A drone's folding arm is held level by a hand-worked toggle latch. This part is the link between its two pins, and it must be stiff, because a rubber cord elsewhere is the spring: 0.1 mm in the pin distance changes the preload by about 40 N.

Take the fixed pin as origin, x toward the lever's pin and z up from that line, with the latch shut. Both pins are 4 mm and lie 25 mm apart. The fixed pin sits in a slot 10.4 mm wide. The lever is forked, with a gap of 10.4 mm.

A lip of the arm's socket crosses under the link. It reaches from x 8 to 14.5 and up to z 4.4, and must not be touched. Nor must the socket's round boss, whose top passes under the lever's pin, 4.2 mm from the pin's middle. The pull is 300 N, and 430 N in a hard landing. It is opened daily, in dust and spray mist. Yearly need: 1,200.

The lip stands in the straight line between the pins, so the link has to bridge it. I mill it from 7075-T6 plate, 10 mm thick, which leaves 0.2 mm on each side in both slots.

A round-cornered notch, 3.1 mm in radius, clears the lip by about 0.6 mm. Above it 6.9 mm of metal remains, up to a back 12 mm over the pin line. The pull runs 8.5 mm beside the middle of that section, so 430 N bends it as well: 46 MPa of bending plus 6 MPa of tension. That is low for 7075. The depth is there for stiffness, and the hard alloy for eyes that are worked every day.

Both eyes are reamed to 4.05 mm in one set-up, because their distance sets the preload. A 0.4 mm lead-in on one side helps the pins in. The eye at the lever's pin is only 4 mm in outer radius, which clears the boss by 0.2 mm. The part is anodised against the spray.

CAD program (build123d, mm):

```python
"""Latch hook. A stout link that bridges the socket's lip. Origin on the top pin, x toward the lever's pin."""

import math
from build123d import *

LEAD_IN = 0.4
PIN_D = 4
PIN_PLAY = 0.05
EYE_R = 4
HOOK_T = 10
HOOK_L = 25
HOOK_SIDE = [(0, 0, 4.5), (10.2, 2, -3.1), (13, 2, -3.1), (HOOK_L, 0, EYE_R), (24.5, 3, 3.5), (18.5, 10.5, 1.5), (5, 10.5, 1.5)]  # eye, notch over the lip, eye, three corners of the back
CUT = Mode.SUBTRACT


def belt(circles):
    """The outline round circles (x, y, r), anticlockwise: a negative radius is a hollow, 0 a sharp corner."""
    runs = []
    for (x0, y0, r0), (x1, y1, r1) in zip(circles, [*circles[1:], circles[0]]):
        way = math.atan2(y1 - y0, x1 - x0) - math.asin((r1 - r0) / math.hypot(x1 - x0, y1 - y0))
        side = Vector(math.sin(way), -math.cos(way))
        runs.append((Vector(x0, y0) + side * r0, Vector(x1, y1) + side * r1))
    with BuildSketch() as sketch:
        with BuildLine():
            for (start, end), (following, _) in zip(runs, [*runs[1:], runs[0]]):
                Line(start, end)
                if (following - end).length > 1e-6:
                    TangentArc(end, following, tangent=end - start)
        make_face()
    return sketch.sketch


def sunk(d, size, way, *mouths):
    """The 45 degree lead-in of holes."""
    return [Solid.make_cone(d / 2 + size, d / 2, size, Plane(origin=mouth, z_dir=way)) for mouth in mouths]


HOOK_EYES = [(0, 0), (HOOK_L, 0)]

with BuildPart() as part:
    with BuildSketch(Plane.XZ):
        add(belt(HOOK_SIDE))
        with Locations(*HOOK_EYES):
            Circle((PIN_D + PIN_PLAY) / 2, mode=CUT)
    extrude(amount=HOOK_T / 2, both=True)
    add(sunk(PIN_D + PIN_PLAY, LEAD_IN, (0, -1, 0), *[(x, HOOK_T / 2, z) for x, z in HOOK_EYES]), mode=CUT)

result = part.part
```
